Design the skid under each front corner of a tracked machine's hull. It takes the knocks when the nose grounds on a stone or swings sideways in a turn.

Take the hull's side face as datum, and measure down from the underside of a 10 mm scraper plate bolted below the hull floor.

- The scraper plate reaches from 90 mm inboard to 85 mm outboard, and is 110 mm long in the direction of travel.
- Two M12 bolts come down through floor and plate, 45 mm inboard and 40 mm apart along the travel. They project 19 mm below the plate and have to be secured and protected there.
- The skid must bear on both sides of the hull's edge.
- The plate's underside is 150 mm above ground; keep at least 120 mm free.
- Load: 7 kN from below.
- 50 a year.

Something has to hold two bolts and shield their ends, so I make the skid the nut as well. It is a piece of 70 × 20 mm flat bar in S355, with two M12 threads right through. The bolts project 19 mm, so their ends stay 1 mm inside the sole. Threadlocker keeps them from working loose under the knocks.

The bar is sawn 110 mm long at the top, with both ends slanted by 30°. The slants face sideways, so no square end meets an obstacle when the nose swings in a turn. They stand at 60° to the ground, which is too steep to lift the nose: raising 7 kN takes 7 × tan 60° = 12 kN from the side even without friction, and about 49 kN at a friction of 0.4, more than the machine weighs. A stone that doesn't give way stops the swing, and the driver has to back off. The sole is still 87 mm long and reaches 63 mm inboard and 23 mm outboard of the hull's edge. On the whole 87 × 70 mm, 7 kN is only 1.2 MPa. A stone under the sole's outer edge is worse: 7 kN × 23 mm = 161 Nm bends the bar over the hull's edge, which is 35 MPa in its 70 × 20 mm section, and the two bolts together are pulled with 7 × 23 / 45 = 3.6 kN. Both are light for S355 and M12.

The threads sit 25 mm off the middle, because the bolts lie inboard and the pad must reach past the hull's side. It leaves 130 mm above ground. It is sawn, drilled and galvanised; the threads are tapped last, so that zinc does not fill them.

CAD program (CadQuery, mm):

```python
"""Scraper pad. Skid under the hull's corner, which is also the nut of the scraper's bolts.

Origin in the middle of the top face, 20 mm inboard of the hull's side face; x points outboard, y along the travel, z up.
The x values of pad and bolts below count from the machine's middle, where the hull's side face is at 380.
"""

import math
import cadquery as cq

SCRAPER_Y = (105, 215)
SCRAPER_PAD, SCRAPER_PAD_X, SCRAPER_PAD_SLANT, SCRAPER_BOLTS = (110, 70, 20), 360, 30, [(335, 140), (335, 180)]


def tan(angle):
    return math.tan(math.radians(angle))


length, width, t = SCRAPER_PAD
top, sole = length / 2, length / 2 - t * tan(SCRAPER_PAD_SLANT)

result = (
    cq.Workplane("XZ")
    .polyline([(-sole, -t), (sole, -t), (top, 0), (-top, 0)])
    .close()
    .extrude(width / 2, both=True)
    .copyWorkplane(cq.Workplane("XY"))
    .pushPoints([(x - SCRAPER_PAD_X, y - sum(SCRAPER_Y) / 2) for x, y in SCRAPER_BOLTS])
    .hole(12)
)
```
